- Arm on a turning cross bar. A tie rod between two such arms makes both bars swing together and lower a sprayer's lifting wheels.
- Datum: axis of the cross bar, 30 mm round stainless.
- Tie: pivots on a shoulder screw, 11 mm shoulder and M8 thread, 70 mm from the axis. The screw goes into the arm.
- Force: 1.6 kN along the tie at most, near square to the arm.
- Motion: 88° by hand, 44° to each side of upright, a few times a month.
- Room: a deck 157 mm above the axis; under it, within the swing of one of the two arms, a cross tube 117 mm above the axis.
- Wet, chemicals.
- 80 a year.

The screw needs a thread in the arm itself, and that sets the thickness: 8 mm plate gives M8 one diameter of engagement. Stainless 304 welds to the stainless bar and needs no paint.

The arm is laser cut with a 30.3 mm hole, slid on the bar and welded round. It tapers with the bending moment, from 48 mm wide at the bar to 29 mm at the screw. At the bar's edge the force has a lever of 55 mm: 88 Nm on 8 × 43.6² / 6 = 2,535 mm³ is 35 MPa. The low stress keeps the wheels' timing stiff.

The tip ends 13 mm beyond the screw's axis, which leaves 9 mm of metal outside the thread. Swung upright it stands 83 mm above the axis, well under the deck and lower than the cross tube.

The part in CadQuery (millimetres):

```python
"""Lift crank."""

import cadquery as cq

HANGER_T = 8
ROCKER_D = 30
CRANK_R = 70


def make_lift_crank():
    return (
        cq.Workplane("XZ")
        .polyline([(-27, -25), (27, -25), (13, CRANK_R + 13), (-13, CRANK_R + 13)])
        .close()
        .extrude(-HANGER_T)
        .edges("|Y and <Z")
        .fillet(22)
        .edges("|Y and >Z")
        .fillet(11)
        .faces("<Y")
        .workplane(origin=(0, 0, 0))
        .pushPoints([(0, 0)])
        .hole(ROCKER_D + 0.3)
        .pushPoints([(0, CRANK_R)])
        .hole(8)
    )


result = make_lift_crank()
```
